This part joins three things at the tip of a drone's arm: the arm, the rotor's motor above it and a drum of electronics below.

- Datum: where the vertical rotor axis crosses the arm's axis; x points outward. The arm is a 28 mm tube that rises outward at 5.5 degrees. It is drilled across, 5.2 mm, at 12 mm each side of the datum.
- Motor foot: flat, 64 mm across, at 21 mm up; M4 threads at x ±21.5, y ±18.
- Drum top: flat, 68 mm across, at 21 mm down; M3 studs at x ±22, y ±11.
- Leads: a 9 mm way at (0, -20) through top and bottom, and a 12 mm way at (-22, 0) through the bottom.
- Thrust 133 N, torque 4.4 N m. The rotor axis must stay true.
- The motor must come off with the arm in place.
- Light; 800 a year.

Seen along the arm, the shape is constant: two flanges joined by walls that draw in to hug the tube. So it is sawn from a 6061 extrusion and then milled.

The walls stand 28.1 mm apart inside and 35 mm outside. Two 5 mm shoulder screws fit their reamed holes. With the tube's 5.2 mm holes, the mount can tilt by about half a degree at most.

Strength is not the issue: thrust puts 33 N in each of the four places where a screw meets a wall. The torque, taken by walls 31.5 mm apart from middle to middle, adds 70 N along the arm, which makes 77 N in all. The walls are therefore milled away to four hourglass straps, 8.5 mm wide at the waist.

The motor's screws go in from between the 3 mm flanges. Their 7 mm heads pass the tube with 0.5 mm to spare. Holes of 4 mm in the lower flange admit a straight driver until the drum is on; after that an angled key reaches them from the side. The drum's studs find pressed-in nuts, which need no wrench.

The part in CadQuery (millimetres):

```python
"""Motor mount."""

from math import cos, radians, sin
import cadquery as cq

CLEAR = {3: 3.4, 4: 4.5, 5: 5.5}
CLINCH_SHANK = 4.2
GLUE = 0.1
ARM_RISE = 5.5
ARM_D = 28
MOUNT_D, MOUNT_W, MOUNT_TOP, MOUNT_T, WAIST_H, STRAP_FOOT, STRAP_WAIST, WINDOW_R = 64, 52, 21, 3, 13, 13, 8.5, 3.2
MOUNT_BOLT = 12
WAIST_W = 35
FITTED_D = 5
MOTOR_SCREWS = [(x, y) for x in (-21.5, 21.5) for y in (-18, 18)]  # beside the tube, so that they come out with the pod on its arm
DRUM_SCREWS = [(x, y) for x in (-22, 22) for y in (-11, 11)]
ACCESS_D = 4  # the lower flange passes a straight driver for the motor's screws
POWER_WAY, PHASE_WAY = ((-22, 0), 12), ((0, -20), 9)  # place and diameter; each passes its leads' contacts, one after the other

MOUNT_IN = MOUNT_TOP - MOUNT_T


def mount_section():
    """The waisted profile, seen along the arm."""
    def waisted(side):
        right = [(y, -z) for y, z in side] + side[::-1]
        return right + [(-y, z) for y, z in right[::-1]]

    return (
        cq.Workplane("YZ")
        .polyline(waisted([(MOUNT_W / 2, MOUNT_TOP), (MOUNT_W / 2, MOUNT_IN), (WAIST_W / 2, WAIST_H / 2)])).close()
        .polyline(waisted([(MOUNT_W / 2 - 3.5, MOUNT_IN), ((ARM_D + GLUE) / 2, WAIST_H / 2)])).close()
    )


def mount_windows():
    """What is cut from the sides, seen across the arm: it leaves two hourglass straps."""
    end = MOUNT_D / 2 + 8
    foot_in, foot_out = MOUNT_BOLT - STRAP_FOOT / 2, MOUNT_BOLT + STRAP_FOOT / 2
    waist_in, waist_out = MOUNT_BOLT - STRAP_WAIST / 2, MOUNT_BOLT + STRAP_WAIST / 2
    middle = [
        (-foot_in, -MOUNT_IN), (foot_in, -MOUNT_IN), (waist_in, 0),
        (foot_in, MOUNT_IN), (-foot_in, MOUNT_IN), (-waist_in, 0),
    ]
    right = [(foot_out, -MOUNT_IN), (end, -MOUNT_IN), (end, MOUNT_IN), (foot_out, MOUNT_IN), (waist_out, 0)]
    left = [(-x, z) for x, z in right[::-1]]

    windows = cq.Sketch()
    for outline in (left, middle, right):
        windows = windows.polygon(outline + outline[:1])
    return windows.vertices().fillet(WINDOW_R)


MOUNT_BOLTS = [
    (s * MOUNT_BOLT * cos(radians(ARM_RISE)), s * MOUNT_BOLT * sin(radians(ARM_RISE))) for s in (-1, 1)
]

bolt_holes = cq.Workplane("XZ").pushPoints(MOUNT_BOLTS).circle(FITTED_D / 2).extrude(WAIST_W / 2, both=True)

# The upper flange takes the motor's screws, and the lower one the drum's nuts, which are pressed in from the open ends.
upper_holes = (
    cq.Workplane("XY", origin=(0, 0, MOUNT_IN))
    .pushPoints(MOTOR_SCREWS).circle(CLEAR[4] / 2)
    .extrude(MOUNT_T)
)
lower_holes = (
    cq.Workplane("XY", origin=(0, 0, -MOUNT_TOP))
    .pushPoints(DRUM_SCREWS).circle(CLINCH_SHANK / 2)
    .pushPoints(MOTOR_SCREWS).circle(ACCESS_D / 2)
    .pushPoints(POWER_WAY[:1]).circle(POWER_WAY[1] / 2)
    .extrude(MOUNT_T)
)
phase_way = cq.Workplane("XY").pushPoints(PHASE_WAY[:1]).circle(PHASE_WAY[1] / 2).extrude(MOUNT_TOP, both=True)

mount = (
    mount_section().extrude(MOUNT_D / 2 + 1, both=True)
    .intersect(cq.Workplane("XY").circle(MOUNT_D / 2).extrude(MOUNT_TOP, both=True))
    .cut(cq.Workplane("XZ").placeSketch(mount_windows()).extrude(MOUNT_W, both=True))
    .cut(bolt_holes)
    .cut(upper_holes)
    .cut(lower_holes)
    .cut(phase_way)
)

result = mount
```
